The screw cap on a sprayer's tank needs a seal that farm crews can't lose.

- Neck's top face: a flat ring from 83 to 88 mm diameter
- A strainer basket hangs inside the neck; its rim, 72 to 82.4 mm in diameter, lies 0.4 mm below that face and should be kept from rattling
- Cap: a flat inner face with a seat 88.3 mm in diameter; screwed home by hand, it leaves 1.6 mm between this face and the neck's
- An air valve in the cap's centre must stay open to the tank
- The seal must come off with the cap, without glue
- No pressure, but liquid sloshes against it
- Spray chemicals, sun, many openings a day; 400 a year

A flat ring does all of this, so I cut it from 2 mm EPDM sheet on a steel-rule die.

In the 1.6 mm gap the rubber is squeezed by 0.4 mm, or 20%, over the neck's narrow face. That seals slosh without making the cap hard to turn. Inside the neck's face the ring isn't squeezed, so its underside hangs 0.4 mm lower. It just reaches the strainer's rim and steadies it.

The outside is 89.3 mm, 1 mm more than the cap's seat. Pressed in, the ring holds itself there and leaves with the cap, yet a worn one pulls out by hand.

The 72 mm hole matches the inner edge of the strainer's rim, so the ring covers the whole rim and leaves the air valve free.

The part in FreeCAD (millimetres):

```python
"""Cap gasket."""

import FreeCAD as App
import Part
from FreeCAD import Vector

G18 = 9.73  # ISO 228 G1/8 port
PITCH = {3: 0.5, 4: 0.7, 5: 0.8, 6: 1, 8: 1.25, G18: 0.907, 12: 1.5, 14: 1.5, 24: 1.5, 56: 2, 92: 3}


def tap_drill(d):
    return round(d - PITCH[d], 1)


FILLER_D = 92
FILLER_BORE = 80
GASKET_T = 2
GASKET_D = tap_drill(FILLER_D) + 0.3  # it is pressed in behind the cap's thread, 1 tight in its seat, and comes off with the cap

piece = Part.makeCylinder(GASKET_D / 2, GASKET_T)
piece = piece.cut(Part.makeCylinder(FILLER_BORE / 2 - 4, GASKET_T + 2, Vector(0, 0, -1)))

result = piece
Part.show(result)
```
